A robot shows its status by a glowing band just above its tool, and this part is the window of that band. It sits between two aluminium parts, each 108 mm across, whose faces are 15 mm apart. From each face a round seat reaches 4.5 mm into the gap, 102.1 mm across on the upper side and 102.4 mm on the lower. Each seat carries an O-ring that stands 0.5 mm proud, 1.5 to 3.5 mm from its face. Lamps shine from inside, through the 6 mm between the seats. The part carries no load, but must seal against coolant spray from 5 to 45 °C, survive knocks and hide the single lamps. 1,000 a year.

Plastic grows more than the aluminium inside it, so the ring floats on the two O-rings and is clamped nowhere. It is 14.7 mm high in the 15 mm gap. Its bore clears the seats by about 0.15 mm all round, which squeezes the O-rings by some 23%. Forty kelvins change that clearance by about 0.1 mm, so the ring neither binds nor loses its seal.

I mould it in opal polycarbonate, which spreads the light and takes knocks. Bare, it doesn't suit the coolant: water-mixed coolants are alkaline and often hold amines, which craze polycarbonate and make it brittle, the more so as the O-rings keep the ring in tension. So I have the ring dipped in a siloxane hard coat all over, bore and ends too; at about 0.01 mm it leaves the fit as it is. A knock that cuts through the coat bares the polycarbonate, and such a ring must be replaced. A coated ring, seated on its O-rings, has still to be soaked in the coolant used. The wall is an even 2.9 mm. Bore and outside both lean about 0.7° the same way, so the ring leaves the mould without a change of wall; the lower seat is the larger one and suits this.

Each mouth has a 25° lead-in, 0.6 mm wide and 1.3 mm deep. It opens 0.25 mm or more beyond the O-ring, which is then pressed in and not cut. The outside stands up to 0.3 mm proud of its neighbours.

The part in FreeCAD (millimetres):

```python
"""Light ring."""

import math

import FreeCAD as App
import Part
from FreeCAD import Vector

LIGHT_H = 15
LIGHT_WALL = 2.8
LIGHT_PLAY = 0.15
LIGHT_LEAD = (0.6, 1.3)
WRIST_R = 54  # barrel and port
LIGHT_DRAFT = 0.65


def section(corners):
    """The half section of a round piece, in the plane XZ."""
    points = [Vector(r, 0, z) for r, z in corners]
    return Part.Face(Part.makePolygon(points + points[:1]))


def light_corners():
    """Up the outside, and down the bore with its two lead-ins."""
    high, (wide, deep) = LIGHT_H - 2 * LIGHT_PLAY, LIGHT_LEAD
    lean, out, bore = high * math.tan(math.radians(LIGHT_DRAFT)), WRIST_R + 0.3, WRIST_R - LIGHT_WALL
    return [(out, 0), (out - lean, high), (bore + wide, high), (bore, high - deep), (bore + lean, deep), (bore + lean + wide, 0)]


def make_light_ring():
    """Of opal polycarbonate, with a siloxane hard coat all over against the coolant; the coat, about 0.01 thick, isn't drawn."""
    return section(light_corners()).revolve(Vector(0, 0, 0), Vector(0, 0, 1), 360)


result = make_light_ring()
Part.show(result)
```
